Four sealed batteries stand side by side in a mower's bay and must stay put on 45 degree banks, and even if the machine ends up lying on its roof. Together they weigh 24 kg and form a block 314 mm wide across the machine, 181 mm long and 170 mm high. Foam pads, 4 mm thick when squeezed, go between them and whatever holds them. The floor is flat for 282 mm either side of the middle and has holes for M8 bolts at ±186 mm. The bay's front wall and a 14 mm high sill behind the row, both lined with the same foam, stop the batteries lengthwise. The terminals stand 7 mm proud of the tops, from 64 mm behind the block's middle, and metal must keep well away from them. The batteries are changed every few years. One a machine, 300 machines a year.

A single hoop over the row holds all four and comes off with two bolts. It is a top hat folded from 3 mm S235, 322 mm wide and 174 mm high inside, which is the battery block plus its foam.

Upside down, 24 kg press on the top with 235 N. Over 322 mm that is 9.5 N m; a strip 40 mm wide has 60 mm³ and sees 158 MPa, under the 235 MPa yield.

Across a 45 degree bank the row pushes sideways with 166 N. One leg alone, pushed at mid-height, would see 14 N m and reach yield. The top ties it to the other leg, which roughly halves that, and friction under the batteries helps.

At 40 mm wide, the strap stays 44 mm from the terminals. The feet run out to 199 mm, 13 mm past the bolts, and have 9 mm holes. It is laser-cut flat and folded four times.

The model, in build123d:

```python
"""Battery strap."""

import math
from build123d import *

CLEAR = {3: 3.4, 4: 4.5, 5: 5.5, 6: 6.6, 8: 9, 10: 11, 12: 13}  # clearance holes
BULKHEAD_T = 3
BATTERY, BATTERY_GAP, FOAM = (181, 77, 170), 2, 4  # foam takes up the cases' tolerance: 3 mm sheet in the gaps, 6 mm strip squeezed to 4
BATTERY_PITCH = BATTERY[1] + BATTERY_GAP
STRAP_W, HOLD_BOLT_Y = 40, 186
HOLD_HALF, HOLD_TOP = 2 * BATTERY_PITCH - BATTERY_GAP / 2 + FOAM + BULKHEAD_T, BATTERY[2] + FOAM + BULKHEAD_T
Z = Vector(0, 0, 1)


def folded(points, t, r):
    """The section of a folded sheet: points run along one face, the metal lies to their left, r is the inside radius."""
    points = [Vector(*p) for p in points]
    ways = [(b - a).normalized() for a, b in zip(points, points[1:])]
    left, edges, ends = [Z.cross(w) for w in ways], [], []
    for depth in (0, t):
        here = start = points[0] + left[0] * depth
        for k in range(1, len(ways)):
            turn = math.atan2(ways[k - 1].cross(ways[k]).Z, ways[k - 1].dot(ways[k]))
            to_centre = r + t if turn > 0 else -r
            centre = points[k] - ways[k - 1] * abs(to_centre * math.tan(turn / 2)) + left[k - 1] * to_centre
            arc = [centre + n * (depth - to_centre) for n in (left[k - 1], (left[k - 1] + left[k]).normalized(), left[k])]
            edges += [Edge.make_line(here, arc[0]), Edge.make_three_point_arc(*arc)]
            here = arc[2]
        edges.append(Edge.make_line(here, points[-1] + left[-1] * depth))
        ends.append((start, points[-1] + left[-1] * depth))
    face = Face(Wire(edges + [Edge.make_line(a, b) for a, b in zip(*ends)]))
    return face if face.normal_at().Z > 0 else -face


def top_hat(half, top, foot, t):
    """The section of a hat with its feet on y = 0, from the outside sizes."""
    side = [(foot, t), (half, t), (half, top)]
    return folded(side + [(-y, z) for y, z in side[::-1]], t, t)


with BuildPart() as strap:
    with BuildSketch(Plane.YZ):
        add(top_hat(HOLD_HALF, HOLD_TOP, HOLD_BOLT_Y + 13, BULKHEAD_T))
    extrude(amount=STRAP_W / 2, both=True)
    with BuildSketch():
        with Locations((0, -HOLD_BOLT_Y), (0, HOLD_BOLT_Y)):
            Circle(CLEAR[8] / 2)
    extrude(amount=BULKHEAD_T, mode=Mode.SUBTRACT)

result = strap.part
```
